- Holds the top edge of a fixed side window in a clean cabinet, from the inside, and must come off to change the glass.
- Datum: the pane's inner face and the flat steel head above it.
- The 5 mm toughened pane ends 2 mm below the head. No bare metal may touch it; a foam tape 15 mm wide and 1 mm thick goes between, wholly on the glass.
- The head has three pilot holes for 4.2 mm tapping screws with 8 mm heads, 18 mm in from the glass, at the middle and 200 mm either side.
- The recess is 483 mm long at the head.
- Someone may lean on the pane from outside with 100 N; half of that reaches this edge.
- Exposed to UV-C and wiped with ethanol.

One face must press on the glass and another must screw to the head, so the bead is a stock aluminium angle, 25 x 20 x 2 mm. Aluminium stands ethanol and UV-C without paint.

The 20 mm leg hangs down beside the pane. The glass starts 2 mm below the head, so this leg leaves 18 mm over it, room for all of the 15 mm tape. The 25 mm leg lies against the head. Its three 5.5 mm holes are 17 mm from the heel, which with the tape's 1 mm makes the 18 mm to the pilots. They also leave room for a screwdriver beside the hanging leg.

Sawn to 475 mm, the bead has 4 mm free at each end of the recess. Half of a 100 N push on a lever of about 10 mm bends the leg with 0.5 N m, which 2 mm of metal over this length takes at under 2 MPa.

The part in FreeCAD (millimetres):

```python
"""Head bead, drawn upside down: the face at z = 0 goes up against the head, and the leg that stands up here hangs down.

The origin is at the heel, midway along; y runs from there into the cabinet, and the pane's inner face is at y = -1, behind the tape.
"""

import FreeCAD as App
import Part
from FreeCAD import Vector

SHEET, BEND = 1.5, 1.5  # casing sheet, inside radius
CORNER = SHEET + BEND
CLEAR = 5.5
BEAD = (25, 20, 2)
HEAD_BEAD_L = 475
BEAD_SCREWS = [(200 * k, 17) for k in (-1, 0, 1)]


def holes(shape, places, d, depth=2 * CORNER):
    """Round holes through the sheet that lies at the XY plane."""
    tools = [Part.makeCylinder(d / 2, depth, Vector(x, y, -depth / 2)) for x, y in places]
    return shape.cut(tools)


def angle_bar(w, h, wall, length):
    x = -length / 2
    profile = Part.makePolygon([
        Vector(x, 0, 0),
        Vector(x, w, 0),
        Vector(x, w, wall),
        Vector(x, wall, wall),
        Vector(x, wall, h),
        Vector(x, 0, h),
        Vector(x, 0, 0),
    ])
    return Part.Face(profile).extrude(Vector(length, 0, 0))


length = HEAD_BEAD_L

bead = angle_bar(*BEAD, length)
bead = holes(bead, BEAD_SCREWS, CLEAR)

result = bead
Part.show(result)
```
